- Rear lever of a robot's forearm; a rod pulls on it to raise and lower the arm.
- Datum: the elbow axis and the mid-plane; lengths run backward, heights upward.
- Front: a flat, vertical plate face at 475 mm, up to 253 mm either side, with solid metal behind it for M20 threads.
- Three motors stand on that face, 192 mm square and 425 long. One is centred at height 110 on the mid-plane, two at height 391 and 105 mm to each side. Each must come off with the tail in place: the lowest goes 83 mm back and then down, the others 95 mm back and then up.
- Rear: the rod's eye, 91 wide, at 1,170 mm and height 0, on a pin with 95 mm seats on both sides.
- Force at the pin: 62 kN across the tail, 111 kN at the drive's peak, and up to 240 kN along it.
- Open air; 12 a year.

The motors stand where a straight lever would go, so the tail goes round them. Two walls start at the plate, 204 to 252 mm off the mid-plane, 3 mm clear of the upper motors. Further back they close in to a fork with a 100 mm slot for the rod. Such a shape is best cast, in ductile iron from a sand mould.

The peak force bends the root with 111 kN x 0.695 m = 77 kNm, and with the lower arm leaning back, 130 kN along the tail, 0.26 m below the foot's middle, add 34. With it far forward the force along the tail reaches 240 kN, but then it relieves the root. I therefore make the walls 455 mm high there. Twelve M20 hold the foot, six of them in line with the walls, and the top ones hold about 60 kN each, well below their preload. Where the walls drop to about 265 mm the stress is near 72 MPa.

Top and bottom stay open, so the motors come out up or down. A bridge ties the walls at 992 mm, and the lowest motor, drawn back 83 mm, clears it by 9 mm.

The part in build123d (millimetres):

```python
"""Forearm tail."""

from functools import cache
from typing import NamedTuple
from build123d import *

CORE_HOLE = 32
CLEARANCE = {3: 3.4, 4: 4.5, 5: 5.5, 6: 6.6, 8: 9, 10: 11, 12: 13.5, 16: 17.5, 20: 22, 24: 26}  # ISO 273
COUNTERBORE = {5: 9.5, 6: 11, 8: 15, 10: 18, 12: 20.5, 16: 26, 20: 33, 24: 50}
DOWEL_D = 16
DOWEL_L = 50
CRANK_LEN = 1170
FORE_OFFSET = 270
FORK = (50, 110)
PIN_SEAT = 95
PIN_CAP_D = 200
FORE_BACK = -455
FORE_HALF = 255
WRIST_PLATE_T = 20
TAIL_ROOT_Y, TAIL_ROOT_TOP, TAIL_PAD_T = (204, FORE_HALF - 3), 485, 45  # the tail's walls rise beside the upper motors
TAIL_SCREW_ROWS = {100: (185, 130), 150: (75,)}  # length, and heights over the forearm's axis: these screws stand in the walls, and gain 7 kN at the drive's peak
UP = (0, 0, 1)
AHEAD = (1, 0, 0)
FAR = (0, 1, 0)
ADD, CUT, KEEP = Mode.ADD, Mode.SUBTRACT, Mode.INTERSECT
HERE = Location()
SIDES = (-1, 1)


def aim(point, z, x=None):
    """A place at a point, with its z axis along z."""
    return Location(Plane(origin=point, x_dir=x or (AHEAD if abs(Vector(z).X) < 1e-6 else FAR), z_dir=z))


def heading(frame, way):
    return tuple((frame * Pos(*way)).position - frame.position)


def both(half):
    return -half, half


def outline(points):
    """A sketch through corners (x, y), or (x, y, radius) where they are rounded."""
    if sum(a[0] * b[1] - b[0] * a[1] for a, b in zip(points, [*points[1:], points[0]])) < 0:
        points = points[::-1]
    with BuildSketch() as sketch:
        Polygon(*[point[:2] for point in points], align=None)
        for x, y, radius in (point for point in points if len(point) == 3):
            fillet(sketch.vertices().sort_by_distance((x, y, 0))[0], radius)
    return sketch.sketch


def pane(xs, ys, radius=0):
    with BuildSketch() as sketch:
        with Locations((sum(xs) / 2, sum(ys) / 2)):
            Rectangle(abs(xs[1] - xs[0]), abs(ys[1] - ys[0]))
        if radius:
            fillet(sketch.vertices(), radius)
    return sketch.sketch


def discs(d, *centres):
    with BuildSketch() as sketch:
        with Locations(*(centres or [(0, 0)])):
            Circle(d / 2)
    return sketch.sketch


def upright(sketch, z0, z1, mode=ADD, at=HERE):
    """Extrudes a sketch in (x, y) from z0 to z1."""
    extrude(at * Pos(0, 0, min(z0, z1)) * sketch, abs(z1 - z0), dir=heading(at, UP), mode=mode)


def across(sketch, y0, y1, mode=ADD):
    """Extrudes a sketch in (x, z) from y0 to y1."""
    upright(sketch, -y0, -y1, mode, Location(Plane.XZ))


def along(sketch, x0, x1, mode=ADD):
    """Extrudes a sketch in (y, z) from x0 to x1."""
    upright(sketch, x0, x1, mode, Location(Plane.YZ))


class Bolts(NamedTuple):
    """A set of like screws. Each seat lies under a head, z toward the head; grip: what they pass through; sink: their counterbore."""
    d: int
    length: int
    grip: float
    seats: list
    sink: float = 0
    head: str = "Screw"

    def at(self, *frames):
        return self._replace(seats=[frame * seat for frame in frames for seat in self.seats])

    def within(self, frame):
        return self.at(frame.inverse())


def seats(frame, points):
    return [frame * Pos(*point) for point in points]


def bores(profile, places):
    """Cuts a hole of steps (d, z0, z1) at each place."""
    points = [(0, profile[0][1]), *[(d / 2, z) for d, *span in profile for z in span], (0, profile[-1][2])]
    tool = Solid.revolve(Face(Wire.make_polygon([(r, 0, z) for r, z in points])), 360, Axis.Z)
    add([place * tool for place in places], mode=CUT, clean=False)


def clear_holes(*sets):
    for b in sets:
        mouth = [(COUNTERBORE[b.d], b.sink, 0)] if b.sink else []
        bores([*mouth, (CLEARANCE[b.d], 0, -b.grip)], b.seats)


def dowel_holes(places):
    """Each place is the middle of a dowel."""
    bores([(DOWEL_D, *both(DOWEL_L / 2 + 2))], places)


FORE_AXIS = aim((0, 0, FORE_OFFSET), AHEAD)  # z along the forearm, y up
MOTOR_PLATE = FORE_AXIS * Pos(0, 0, FORE_BACK - WRIST_PLATE_T)
MOTOR_PLATE_DOWELS = seats(MOTOR_PLATE * Pos(0, 0, WRIST_PLATE_T / 2), [(y, -80) for y in both(215)])  # through the plate, into forearm and tail
TAIL_BOLTS = [Bolts(20, length, length - 35, seats(MOTOR_PLATE * Pos(0, 0, WRIST_PLATE_T + 35 - length) * Rot(0, 180, 0), [(y, z) for y in both(half) for z in rows]), sink)
              for length, rows, half, sink in ((100, (-195, -120, -45), 165, 0), *[(*row, sum(TAIL_ROOT_Y) / 2, 90) for row in TAIL_SCREW_ROWS.items()])]


def forearm_tail_casting(stock=0):
    foot, pin, knee, waist, ear = FORE_BACK - WRIST_PLATE_T, (-CRANK_LEN, 0), -600, -740, -1030
    side_view = outline([(foot - 10, 0), (foot - 10, 30), (foot + stock, 30), (foot + stock, TAIL_ROOT_TOP), (foot - TAIL_PAD_T, TAIL_ROOT_TOP, 10), (knee - 20, 245, 160),
                         (-CRANK_LEN - 20, 110), (-CRANK_LEN, -112), (-900, -112, 300), (knee, -20, 200)]) + discs(228, pin)
    with BuildPart() as part:
        across(side_view, *both(FORE_HALF))
        for mode, wide, narrow, shift in ((KEEP, TAIL_ROOT_Y[1], FORK[1] - 5, 0), (CUT, TAIL_ROOT_Y[0], FORK[0], 10)):
            half = [(foot + 20, wide), (waist + shift, wide, 150), (ear + shift, narrow, 100), (-1400, narrow)]
            upright(outline([*half, *[(point[0], -point[1], *point[2:]) for point in half[::-1]]]), -300, TAIL_ROOT_TOP + 10, mode)
        across(pane((ear - 25, ear + 38), (50, 125), 20), *both(FORK[1] - 15))  # bridge behind the motors
        across(discs(CORE_HOLE, (knee + 30, 60)), -300, 300, CUT)
        for side in SIDES:
            along(pane((side * 118, side * (FORE_HALF - 20)), (30, 260), 12), foot - TAIL_PAD_T, foot + stock)
            across(discs(PIN_CAP_D + 10, pin), side * (FORK[1] - 10), side * (FORK[1] + stock))
        across(discs(PIN_SEAT - 2 * stock, pin), -200, 200, CUT)
    return part.part


@cache
def make_forearm_tail():
    with BuildPart() as part:
        add(forearm_tail_casting())
        clear_holes(*TAIL_BOLTS)
        dowel_holes(MOTOR_PLATE_DOWELS)
    return part.part


result = make_forearm_tail()
```
